A drone's computer carries a barometer near one corner, where the propellers' wash would upset its reading. The part at that corner must shield the sensor and also hold the board down.

Datum: the corner's screw hole, on the board's top face; x toward the nearer side edge, y toward the rear.

- Board: 1.2 mm thick, edges at x = 2.75 and y = −4.5.
- Barometer: centred at (−5.4, −1.5), up to 3 x 3 mm and 1 mm high. It must still feel the outside pressure.
- Screw: M2 x 14, head on top of this part. It threads into a post whose top lies 5.7 mm below the datum and which has 5.5 mm of free thread.
- Neighbours: a push-button from x = −13.8 and a metal lid from y = 7.5.
- Load: its share of 2 N in a hard landing.
- Quantity: 500 a year.

One screw must hold this part without letting it turn, so two lips reach down over the board's edges, 0.2 mm clear of them and as deep as the board is thick. The body stands 4 mm high: the 14 mm screw then has 14 − 4 − 5.7 = 4.3 mm of thread in the post.

Beside the body, a lower wing 2.8 mm high covers the barometer with a pocket of 3.8 x 4.2 mm, 1.6 mm deep. A vent 1 mm wide and 0.8 mm high leads out to the rear edge, so pressure gets in while the wash does not blow straight on the sensor.

The wing stops 5.6 mm short of the button, and the body 3.7 mm short of the lid. I print it in PA12 powder on its flat top face; at 500 a year a mould would not pay for so small a piece.

The model, in CadQuery:

```python
"""Corner clamp."""

import cadquery as cq

STACK_X, STACK_YS = 15.25, (-30.5, 32)
CLEAR_M2 = 2.2
MAIN_W = 36
MAIN_L = 70
MAIN_T = 1.2
CLAMP_H = 4

# Covers the barometer against the rotors' wash
edge_x, edge_y = MAIN_W / 2 - STACK_X + 0.2, -MAIN_L / 2 - STACK_YS[0] - 0.2

clamp = (
    cq.Workplane("XY", origin=(-4, edge_y - 1.1, -MAIN_T))
    .box(edge_x + 1.2 + 4, 3.8 - (edge_y - 1.1), CLAMP_H + MAIN_T, centered=False)
    .edges("<X and <Y").fillet(1)
    .edges(">X and <Y").fillet(2)
    .edges(">X and >Y").fillet(1.5)
    .edges("<X and >Y").fillet(1.5)
    .faces(">Z").edges().fillet(0.6)
)
cover = (
    cq.Workplane("XY", origin=(-8.2, edge_y + 0.2, 0))
    .box(8.2 - 3, 1.5 - (edge_y + 0.2), CLAMP_H - 1.2, centered=False)
    .edges("|Z and <X").fillet(0.8)
)
board = cq.Workplane("XY", origin=(edge_x - 20, edge_y, -MAIN_T)).box(20, 20, MAIN_T, centered=False)
barometer = cq.Workplane("XY", origin=(-5.4, -1.5, 0)).box(3.8, 4.2, 1.6, centered=(True, True, False))
# lets the air's pressure in
vent = cq.Workplane("XY", origin=(-5.4, -1.5, 0)).box(1, 4, 0.8, centered=(True, False, False))
screw = cq.Workplane("XY").circle(CLEAR_M2 / 2 + 0.05).extrude(1.5 * CLAMP_H, both=True)

result = clamp.union(cover).cut(board).cut(barometer).cut(vent).cut(screw)
```
